- Joins the two cheeks of a robot's hip fork to the thigh below them.
- Datum: hip axis and the inner face of the drive-side cheek; x is negative toward the knee.
- The cheeks' inner faces are 113.5 mm apart. Each is 10 mm thick and 52 wide, with holes for M8 screws at x −70, y ±16, and for 8 mm dowels at x −84, y ±19.
- The thigh ends in a spigot of 45 x 23.5 mm, 10.3 long from its shoulder, with 5.2 mm corners. Its end face is at x −91 and its middle 24.25 mm from the datum cheek. It has M8 threads at y ±15.
- The hip drive's cover turns inside a radius of 60.3 mm.
- Peak torque about the hip axis is 484 N m, all from the datum cheek. A load held to one side twists the thigh with about 100 N m.
- One per robot, 100 robots a year.

Hip and knee axes must stay parallel, so the thigh's spigot sits in a pocket and isn't merely clamped to a face. The block is milled from 6061-T6: 28 x 52 mm in section and 113.5 long, with its near face at 63, 2.7 mm clear of the turning cover.

A 10 mm collar below the main block forms the pocket, 0.04 mm larger than the spigot for a bonded fit. Its flanks take the twist. It covers only the 48.5 mm beside the datum cheek, where the thigh stands.

Two M8 screws pull the spigot against the pocket's floor, through 13 mm of metal under counterbored heads. If they alone held the peak, the outer one would see 484,000 × 37.5 / (37.5² + 7.5²) = 12.4 kN, about half the preload of an M8 in class 10.9, which is 25 kN.

Each end has two M8 threads and two 7.98 mm reamed holes. The dowels are pressed in there and locate the cheeks. They sit in a separate row from the screws, which leaves metal round both.

CAD program (FreeCAD, mm):

```python
"""Thigh bridge."""

import FreeCAD as App
import Part
from FreeCAD import Vector

PITCH = {8: 1.25}
CLEAR = {8: 9}
COUNTERBORE = {8: 15}
EASE = 0.3


def block(x0, x1, y0, y1, z0, z1):
    return Part.makeBox(x1 - x0, y1 - y0, z1 - z0, Vector(x0, y0, z0))


def tapped(seats, m, depth):
    """Threaded holes; a blind one is drilled three pitches deeper."""
    core, end = m - PITCH[m], depth + 3 * PITCH[m]
    holes = []
    for point, out in seats:
        holes.append(Part.makeCylinder(m / 2, depth, point, -out))
        holes.append(Part.makeCylinder(core / 2, end, point, -out))
    return holes


def counterbored(seats, m, depth, sink):
    """Screw holes whose heads sit on the seats, sink below the face."""
    holes = []
    for point, out in seats:
        holes.append(Part.makeCylinder(COUNTERBORE[m] / 2, sink, point, out))
        holes.append(Part.makeCylinder(CLEAR[m] / 2, depth + sink, point - out * depth, out))
    return holes


def reamed(seats, d, depth):
    """Holes for dowels and pilots, with a lead-in."""
    holes = []
    for point, out in seats:
        holes.append(Part.makeCylinder(d / 2, depth, point, -out))
        holes.append(Part.makeCone(d / 2 + EASE, d / 2, EASE, point, -out))
    return holes


PLAY = 0.5
BOND = 0.04
TIGHT = 0.02

SPAN = 113.5  # between the cheeks of a fork
Z_RING = (11.5, 37)  # the link's ring

# Two dowels locate each cheek and take its torque; two screws hold it on.
THICK = 10
REACH = (63, 91)  # the bridge's near and far face
SIDES = (-26, 26)  # the cheek's edges there
SCREWS = (8, 20, 16)  # thread, length, distance from the middle
DOWELS = (8, 20, 19)  # diameter, length, distance from the middle
STAGGER = 7  # of the screws toward the drive, and of the dowels away from it


def foot_seats(z, out):
    return [(Vector(STAGGER - sum(REACH) / 2, sum(SIDES) / 2 + s * SCREWS[2], z), out) for s in (-1, 1)]


def dowel_seats(z, out):
    return [(Vector(-STAGGER - sum(REACH) / 2, sum(SIDES) / 2 + s * DOWELS[2], z), out) for s in (-1, 1)]


def bridge_ends():
    dowel_depth = DOWELS[1] - THICK + PLAY
    holes = []
    for z, out in ((0, Vector(0, 0, -1)), (SPAN, Vector(0, 0, 1))):
        holes += tapped(foot_seats(z, out), SCREWS[0], SCREWS[1] - THICK + 1.5)
        holes += reamed(dowel_seats(z, out), DOWELS[0] - TIGHT, dowel_depth + 1.5)
    return holes


CORNER = 5.2  # inside corners, for a 10 mm end mill
THIGH_SCREWS, THIGH_GRIP = (-15, 15), 13
THIGH_SPIGOT = (45, 23.5, 10)  # on the thigh's end: width, thickness, and how deep it sits in the bridge's pocket; it takes the twist, and sets knee and hip parallel


def thigh_ring_seats(x, out):
    return [(Vector(x, y, sum(Z_RING) / 2), out) for y in THIGH_SCREWS]


def spigot_pocket(x0, x1, grow):
    wide, thick = (size / 2 + grow for size in THIGH_SPIGOT[:2])
    mid = sum(Z_RING) / 2
    pocket = block(x0, x1, -wide, wide, mid - thick, mid + thick)
    corners = [e for e in pocket.Edges if e.BoundBox.XLength > 1]
    return pocket.makeFillet(CORNER + grow, corners)


near, far = REACH
part = block(-far, -near, *SIDES, 0, SPAN)
part = part.fuse(block(-far - THIGH_SPIGOT[2], -far, *SIDES, 0, sum(Z_RING))).removeSplitter()
part = part.cut(spigot_pocket(-far - THIGH_SPIGOT[2] - 5, -far, BOND / 2))
for hole in counterbored(thigh_ring_seats(THIGH_GRIP - far, Vector(1, 0, 0)), 8, THIGH_GRIP, far - near):
    part = part.cut(hole)
for hole in bridge_ends():
    part = part.cut(hole)

result = part.removeSplitter()
Part.show(result)
```
